This is the floor of the hollow centre frame of a 1:12 model excavator's chassis, and it ties the two track beams together. Measured from the slew axis, x across and y forward, the beams' flat tops span x = 92 to 132 mm on each side, with openings at x = 98 to 126 and y = ±58 to ±98 that must be closed. Upright webs locate in it by tabs: four of 10 x 2 mm at x = ±76, y = ±83, and two of 20 x 1.5 mm at x = ±62.25, y = 0. Two 6 mm lead tubes rise through it at 20 degrees toward the axis, 96.8 mm out on the rear diagonals. Plug pairs 24 mm long are reached from below, behind a 72 mm round cover with four M2 screws on a 62 mm circle. Each side carries up to about 120 N, in wet soil; 200 are needed a year.

The floor has to join many pieces in the right places, so I let one flat laser-cut blank do the locating. It is 2 mm S235, which welds to the beams and needs no folds. The four legs reach x = 130 and y = 103, which covers the beam openings with at least 4 mm of lap all round and stays on the flat of the beam.

The web slots have 0.6 mm of play along the tabs, so the frame sets itself up for welding. A 6 mm tube at 20 degrees cuts a hole 23 mm long through this sheet, so its slots are 24 x 6.5 mm and point at the axis. The hatch is 52 mm across: the plugs pass, and the cover keeps a 10 mm ledge. The M2 threads are cut straight into the sheet, five turns deep. Bays between the legs, with 24 mm corners, take away metal that joins nothing.

CAD program (CadQuery, mm):

```python
"""Bottom skin. The slew axis is x = y = 0; z counts from the ground under the tracks."""

import math
import cadquery as cq

SHEET = 2
WEB = 1.5
BEAM_TOP = 54
LEG_L = 64
LEG_Y = 86
BAY_X, BAY_Y, BAY_R = 66, 56, 28  # the bay in the frame's top; the floor juts into it by FLOOR_LEDGE all round
FLOOR_EDGE, FLOOR_LEDGE = ((0, 59.5), (86, 103), (130, 103)), 4
WEB_IN = 2
SIDE_WEB_IN = 3
TAB_L, TAB_PLAY, TAB_X = 10, 0.6, 76
HATCH_D = 52
BELLY_SCREW_R = 31
CONDUIT_X = 84
CONDUIT_Z = 47
CONDUIT_RISE = 20
CONDUIT_SLOT = (24, 6.5)


def polar(r, angle):
    return (r * math.cos(math.radians(angle)), r * math.sin(math.radians(angle)))


def mirrored(quarter):
    """A whole outline from its quarter in +x, +y."""
    half = quarter + [(x, -y) for x, y in quarter[::-1]]
    return half + [(-x, y) for x, y in half[::-1] if x]


END_WEB_LEG_Y = LEG_Y - WEB_IN
SIDE_WEB_X = BAY_X - SIDE_WEB_IN
CONDUIT_ANGLES = (-135, -45)  # seen from above, the conduits aim at the slew axis
CONDUIT_KNEE_R, CONDUIT_SLOPE = CONDUIT_X * math.sqrt(2), math.tan(math.radians(CONDUIT_RISE))

plan = cq.Workplane("XY", origin=(0, 0, BEAM_TOP))

bays = (
    plan.pushPoints([(way * (BAY_X + FLOOR_LEDGE + LEG_L), 0) for way in (-1, 1)])
    .rect(2 * LEG_L, 2 * (BAY_Y - FLOOR_LEDGE))
    .extrude(SHEET)
    .edges("|Z")
    .fillet(BAY_R - FLOOR_LEDGE)
)

skin = (
    plan.polyline(mirrored(list(FLOOR_EDGE)))
    .close()
    .extrude(SHEET)
    .edges("|Z")
    .filter(lambda e: abs(e.Center().x) < FLOOR_EDGE[1][0] + 0.01)
    .fillet(30)
    .cut(bays)
    .faces(">Z")
    .workplane(origin=(0, 0, 0))
    .circle(HATCH_D / 2)
    .cutThruAll()
)

for angle in CONDUIT_ANGLES:
    skin = (
        skin.pushPoints([polar(CONDUIT_KNEE_R - (BEAM_TOP + SHEET / 2 - CONDUIT_Z) / CONDUIT_SLOPE, angle)])
        .slot2D(*CONDUIT_SLOT, angle)
        .cutThruAll()
    )

skin = (
    skin.pushPoints(mirrored([(TAB_X, END_WEB_LEG_Y - SHEET / 2)]))
    .rect(TAB_L + TAB_PLAY, SHEET + TAB_PLAY)
    .cutThruAll()
    .pushPoints([(way * (SIDE_WEB_X - WEB / 2), 0) for way in (-1, 1)])
    .rect(SHEET, 2 * TAB_L + TAB_PLAY)
    .cutThruAll()
    .pushPoints([polar(BELLY_SCREW_R, angle) for angle in (45, 135, 225, 315)])
    .hole(2)
)

result = skin
```
